When this mower drives into its dock, two sprung tongues press under its nose to charge it. The piece to design closes the nose from below and carries the two contact plates. Datum: ground under the rear axle, x forward, z up, mm.

- The cover above ends at z 193, its front at x 342. It has bosses for 3.9 mm screws at (318,±38), ending at z 193.
- Contact plates: 22 x 24 x 1, the 24 across the mower, centred at x 326.2, y ±17, z 183.6 on their upper faces. They rise 31° towards the front.
- Each has an M4 stud square to its plate, held by nuts inside.
- The plates must not turn or touch each other, and nothing may stand proud of them where the tongues slide.
- Keep above z 175, and ahead of the hood's neck, whose front is at x 306. 1.1 A, rain, sun.
- 30,000 a year.

It has to match the cover in colour and weather, and insulate the contacts, so it is ASA with a 2.5 mm skin.

The belly slopes at the tongues' 31°. Under the plates I thicken it to a flat pad of 3.5 mm. Between them stands a spine 9.7 mm wide, with 0.15 mm of play to each plate: it stops them from turning and keeps them apart. It is 0.8 mm high against 1 mm of plate, so the tongues touch only metal.

The studs lean by 31°, but the mould opens vertically. Round slanted holes would need slides. Upright slots, 6 mm long and 4.3 mm wide, let a leaning 4 mm stud through the pad with about 0.4 mm to spare at each end. Along the slope, though, they measure 7 mm, as much as an M4 nut is wide. A bare nut would stand on little more than the slot's long edges and sink into the ASA, so each stud has a 4.3 x 12 x 1 washer under its first nut. It covers the slot and bears on about 85 mm² of the pad.

Two wells, 8.4 mm wide, sink the screw heads into the belly and leave 2.5 mm of plastic under the cover's bosses.

The lip is a tray, and the plates close the stud slots from below. Without a drain, rain that blows in under the cover could stand up to 13.5 mm deep, over the nuts, before it spills over the rim at z 193. So the floor has a drain slot at x 312, 3 mm long and 12 mm across the mower. It lies behind the plates, at the tray's lowest level, 5.9 mm below the stud slots' lowest inner edge.

The part in build123d (millimetres):

```python
"""Nose lip."""

import math
from functools import cache
from build123d import *

SKIN = 2.5
DRAFT = 1.5
CLEAR = 4.3
LIP_X, LIP_Z = 307, (177, 193)
LIP_PLAN = [(342.5, 0, 226), (331.5, 68, 8), (LIP_X, 42, 3)]
LIP_RUN = 27  # how far the belly falls back
LIP_SCREW = (318, 38)
CONTACT = (22, 24, 1)
CONTACT_Y = 17
CONTACT_AT = (326.2, 183.6)
CONTACT_LAND = 3.5
DRAIN = (312, 3, 12)  # x, length, width across the mower


def slope(degrees):
    return math.tan(math.radians(degrees))


def both(half):
    """Points or corners of the left side, followed by their mirror images on the right."""
    return [*half, *((p[0], -p[1], *p[2:]) for p in reversed(half) if p[1])]


def oblong(x0, x1, y0, y1, radius=0):
    return [(x1, y0, radius), (x1, y1, radius), (x0, y1, radius), (x0, y0, radius)]


def outline(corners, inset=0.0, plane=Plane.XY):
    """A face through anticlockwise corners (x, y, radius), drawn in by inset."""
    points, turns = [Vector(x, y) for x, y, _ in corners], []
    for k, (_, _, radius) in enumerate(corners):
        come, go = (points[k] - points[k - 1]).normalized(), (points[(k + 1) % len(points)] - points[k]).normalized()
        angle = math.atan2(come.cross(go).Z, come.dot(go))
        inward = Vector(-come.Y - go.Y, come.X + go.X).normalized()
        corner = points[k] + inward * (inset / math.cos(angle / 2))
        r = math.copysign(max(radius - math.copysign(1, angle) * inset, 0.4), angle) if radius else 0
        reach = r * math.tan(angle / 2)
        turns.append((corner - come * reach, corner + inward * (r / math.cos(angle / 2) - r), corner + go * reach))
    edges = []
    for turn, after in zip(turns, turns[1:] + turns[:1]):
        if (turn[0] - turn[2]).length > 1e-6:
            edges.append(Edge.make_three_point_arc(*turn))
        edges.append(Edge.make_line(turn[2], after[0]))
    return plane * Face(Wire(edges))


def tapered(corners, *levels, plane=Plane.XY):
    """A solid through one outline at levels (height, inset)."""
    return Solid.make_loft([outline(corners, inset, plane.offset(z)).outer_wire() for z, inset in sorted(levels, key=lambda level: level[0])], ruled=True)


def drafted(corners, wide, narrow, inset=0.0, draft=DRAFT, plane=Plane.XY):
    """The outline at height wide, drawn in by its draft toward height narrow."""
    return tapered(corners, (wide, inset), (narrow, inset + abs(narrow - wide) * slope(draft)), plane=plane)


def turned(profile, x=0.0, y=0.0):
    """A solid of revolution through points (radius, z), upright at x, y."""
    return Pos(x, y) * Solid.revolve(Face(Wire.make_polygon([(r, 0, z) for r, z in profile])), 360, Axis.Z)


def peg(x, y, root, tip, d, draft=1.0):
    """An upright boss or core pin, d across at its tip."""
    return turned([(0, root), (d / 2 + abs(tip - root) * slope(draft), root), (d / 2, tip), (0, tip)], x, y)


def pin(x, y, z0, z1, d):
    return Solid.make_cylinder(d / 2, abs(z1 - z0), Plane((x, y, min(z0, z1))))


def brick(x0, x1, y0, y1, z0, z1):
    return Solid.make_box(x1 - x0, y1 - y0, z1 - z0, Plane((x0, y0, z0)))


@cache
def lip_body(inset):
    """The belly under the cover's nose; inner bodies run out above."""
    low, high = LIP_Z
    rake = LIP_RUN / (high - low)
    with BuildPart() as body:
        add(drafted(both(LIP_PLAN), high + inset, low + inset, inset))
        belly = [(344, 0, 229), (332, 80, 34), (296, 116, 0), (200, 116, 0)]
        add(tapered(both(belly), (high + 4, inset * 1.95 - 4 * rake), (low - 1, inset * 1.95 + LIP_RUN + rake)), mode=Mode.INTERSECT)
    return body.part


CONTACT_PAD = Pos(CONTACT_AT[0], 0, CONTACT_AT[1]) * Rot(0, -math.degrees(math.atan2(LIP_Z[1] - LIP_Z[0], LIP_RUN)), 0)  # z points into the lip

with BuildPart() as lip:
    add(lip_body(0))
    add(lip_body(SKIN), mode=Mode.SUBTRACT)
    for x, y in both([LIP_SCREW]):  # screw wells
        add(peg(x, y, LIP_Z[0], LIP_Z[1], 12.5) & lip_body(SKIN / 2) & brick(300, 350, -90, 90, 170, LIP_Z[1]))
        add([peg(x, y, LIP_Z[0] - 1, LIP_Z[1] - SKIN, 8.4), pin(x, y, LIP_Z[0], LIP_Z[1], CLEAR)], mode=Mode.SUBTRACT)
    # a flat pad for the contact plates, a spine that keeps them from turning, and slots for their slanting studs, each covered by a 4.3 x 12 x 1 washer
    (x, _), (long, wide, thick) = CONTACT_AT, CONTACT
    for half, low in ((CONTACT_Y + wide / 2 + 1, 0), (CONTACT_Y - wide / 2 - 0.15, 0.2 - thick)):
        add((CONTACT_PAD * brick(-long, long, -half, half, low, CONTACT_LAND)) & brick(x - long / 2 + 0.5, x + long / 2 - 0.5, -half, half, *LIP_Z))
    add([tapered(oblong(x - 3.9, x + 2.1, y - CLEAR / 2, y + CLEAR / 2, 1.5), *((z, 0) for z in LIP_Z)) for y in (CONTACT_Y, -CONTACT_Y)], mode=Mode.SUBTRACT)
    # a drain in the floor, behind the plates
    x, long, wide = DRAIN
    add(drafted(oblong(x - long / 2, x + long / 2, -wide / 2, wide / 2, 1), *LIP_Z), mode=Mode.SUBTRACT)

result = lip.part
```
